- Floor of the electronics box of a small wheeled robot (a model wheelchair), and also its footplate.
- Datum: x forward from the rear axle, y from the centreline.
- Four walls, 3 thick, stand on it; outside faces at x −32 and 91, y ±61. They need locating while the glue sets.
- The rear wall has a heel 30 wide that passes down through the rear edge, with 3 mm blends at its root.
- Castor: M5 stem at (80, 0).
- Battery tray 41 × 77, corner radius 2, centred at (53.5, 0).
- Motor driver on snap-in supports for 3.2 mm holes at x −9.5 and 27.5, y ±18.5; its heat sink, near x 22, needs air.
- Footplate: up to 55 ahead of the front wall.
- Loads: 58 N up at the castor; about 30 N up at a footplate corner if the chair tips.
- Indoors, 10 a year.

Everything here lies in one plane, so box floor and footplate are one routed piece of 3 mm PVC, 178 × 122 mm. A joint at the front wall would sit where the footplate bends most.

A rebate 1 mm deep round the box outline locates the four walls, and a pocket of the same depth, 41.4 × 77.4 mm, takes the battery tray with 0.2 mm all round. At the rear edge a notch 40 mm wide and 3 mm deep clears the heel and its blends. Four vents of 14 × 3 mm lie at x 20, beside the heat sink.

The footplate reaches 55 mm and has nine slits in three rows. Two lines are weak. At the rearmost row 55 mm of sheet is left, 44 mm from the front edge: 30 N gives 30 × 44/82.5 = 16 MPa if the width shares it. In the front wall's rebate, 55 mm from the edge, all 122 mm are left but only 2 mm thick: 30 × 55/81.3 = 20 MPa, counting nothing for the glued wall.

A corner load won't share evenly. If it spreads at 45°, it finds 19 mm of sheet beside the slits and 55 mm in the rebate: 30 × 44/28.5 = 46 MPa and 30 × 55/36.7 = 45 MPa. PVC yields near 50 MPa, so the margin is thin: load a corner of the first base with 30 N before more are cut.

The model, in CadQuery:

```python
"""Base."""

import cadquery as cq

SHEET = 3
BOX_W, BOX_REAR, BOX_FRONT = 122, -32, 91
FOOT_L = 55  # footplate, in one with the base
SIDE = BOX_W / 2
INNER, INNER_REAR, INNER_FRONT = SIDE - SHEET, BOX_REAR + SHEET, BOX_FRONT - SHEET
SLIT_W, SLIT_FIRST, SLIT_PITCH, SLIT_ROWS = 2, 102, 14.5, 3
SLITS = [(-34, 25), (0, 17), (34, 25)]  # middle across the footplate, length
UPSTAND_R = 3
REBATE, JOINT_PLAY = 1, 0.2  # the walls and the battery tray stand in rebates of the base
HEEL_W = 30
VENT_W, VENT_L = 3, 14  # air enters beside the driver's sink and leaves by the rear wall
FLOOR_VENTS = [(20, y) for y in (-33, -26, 26, 33)]
INSIDE_R = 2
CASTOR_X = 80
CASTOR_HOLE = 5.5
SPACER_HOLE = 3.2
DRIVER_X = 9
DRIVER_HOLES = 37
HOLDER_X = 53.5
HOLDER_L = 77
HOLDER_W = 41


def corners(middle, length, width):
    return [(middle[0] + i * length / 2, middle[1] + j * width / 2) for i in (-1, 1) for j in (-1, 1)]


DRIVER_SPACERS = corners((DRIVER_X, 0), DRIVER_HOLES, DRIVER_HOLES)

heel = (  # for the heel
    cq.Workplane("XY", origin=(BOX_REAR, 0, 0))
    .box(2 * SHEET, HEEL_W + 2 * (UPSTAND_R + INSIDE_R), SHEET, centered=(True, True, False))
    .edges("|Z")
    .fillet(INSIDE_R)
)
seat = (  # the holder's seat
    cq.Workplane("XY", origin=(HOLDER_X, 0, SHEET - REBATE))
    .box(HOLDER_W + 2 * JOINT_PLAY, HOLDER_L + 2 * JOINT_PLAY, REBATE, centered=(True, True, False))
    .edges("|Z")
    .fillet(INSIDE_R)
)

base = (
    cq.Workplane("XY", origin=(BOX_REAR, 0, 0))
    .box(BOX_FRONT + FOOT_L - BOX_REAR, BOX_W, SHEET, centered=(False, True, False))
    .cut(heel)
    .faces(">Z")
    .workplane(origin=(0, 0, SHEET))
)
for y, length in SLITS:
    base = (
        base.pushPoints([(SLIT_FIRST + k * SLIT_PITCH, y) for k in range(SLIT_ROWS)])
        .slot2D(length, SLIT_W, 90)
        .cutBlind(-SHEET)
    )
base = (
    base.pushPoints(FLOOR_VENTS)
    .slot2D(VENT_L, VENT_W)
    .cutBlind(-SHEET)
    # rebates for the four walls
    .moveTo(BOX_REAR, 0)
    .rect(BOX_FRONT - BOX_REAR, BOX_W, centered=(False, True))
    .moveTo(INNER_REAR, 0)
    .rect(INNER_FRONT - JOINT_PLAY - INNER_REAR, 2 * INNER, centered=(False, True))
    .cutBlind(-REBATE)
    .cut(seat)
    .pushPoints(DRIVER_SPACERS)
    .hole(SPACER_HOLE)
    .pushPoints([(CASTOR_X, 0)])
    .hole(CASTOR_HOLE)
)

result = base
```
